- Connects the turning face of a gimbal's pitch motor to the cradle that holds the camera.
- Datum: the pitch axis; x fore and aft, z up.
- Motor face: Ø17, with four M2 threads on a Ø12 circle at 45° to x. A Ø3 shaft end stands 1.5 out of it.
- Cradle: two frames 2 thick, inner faces at x = ±13.5, drawn together by 27 mm standoffs. Each has slots 6.3 high and 2.1 wide at z = ±15.8.
- One standoff passes above; nothing may rise over z = 19.8.
- Load: 0.2 N m of tipping in a 5 g landing, 0.066 N m of torque.
- Play here would show in the picture.
- Needed: 2,000 a year, light and cheap.

Any looseness between motor and camera spoils the picture, so the joints to the frames are bonded and the shaft end does the centring.

The plate is routed from 2 mm phenolic laminate. A Ø3.1 hole fits over the Ø3 shaft end, and four Ø2.2 holes take the M2 screws.

It is 27.08 mm wide, 0.08 more than the standoffs. Its shoulders are therefore nipped between the frames while the epoxy sets. Four tabs, 6.2 mm high and 2 mm long, sit as far apart as the frames' slots allow. Over 31.6 mm, the 0.2 N m becomes about 6 N. Drilled reliefs at the tab roots let the shoulders seat.

The top edge is at z = 18.9, below the standoff. The bottom edge has a shallow arch, 5.5 mm deep.

The part in CadQuery (millimetres):

```python
"""Pitch rotor plate, drawn flat about the pitch axis: x is the brief's x, y is the brief's z, and the thickness runs along z."""

import math
import cadquery as cq

PLATE = 2
NIP = 0.08  # a cross plate is this much wider than the standoffs beside it, so that they seat its shoulders while the epoxy sets
TAB_CORNER = 0.4
RELIEF, RELIEF_INSET = 0.9, 0.25  # drilled into square inside corners, so that tabs seat
M2_CLEAR = 2.2
BELL_HOLES = [(6 * math.cos(math.radians(a)), 6 * math.sin(math.radians(a))) for a in (45, 135, 225, 315)]  # M2 pairs 12 apart
PILOT_HOLE = 3.1
CRADLE_GAP = 27
WEB_TAB_AT, WEB_TAB, WEB_ARCH = 15.8, 6.2, 5.5

half, top = (CRADLE_GAP + NIP) / 2, WEB_TAB_AT + WEB_TAB / 2
shoulder = WEB_TAB_AT - WEB_TAB / 2
arch_radius = (half ** 2 + WEB_ARCH ** 2) / (2 * WEB_ARCH)

tabs = (
    cq.Workplane("XY")
    .pushPoints([(0, WEB_TAB_AT), (0, -WEB_TAB_AT)])
    .rect(CRADLE_GAP + 2 * PLATE, WEB_TAB)
    .extrude(PLATE)
    .edges("|Z")
    .fillet(TAB_CORNER)
)
arch = cq.Workplane("XY").center(0, -top + WEB_ARCH - arch_radius).circle(arch_radius).extrude(PLATE)

web = (
    cq.Workplane("XY")
    .rect(2 * half, 2 * top)
    .extrude(PLATE)
    .union(tabs)
    .cut(arch)
    .faces(">Z")
    .workplane(origin=(0, 0, PLATE))
    .hole(PILOT_HOLE)
    .pushPoints(BELL_HOLES)
    .hole(M2_CLEAR)
    .rarray(2 * (half + RELIEF_INSET), 2 * (shoulder - RELIEF_INSET), 2, 2)
    .hole(RELIEF)
)

result = web
```
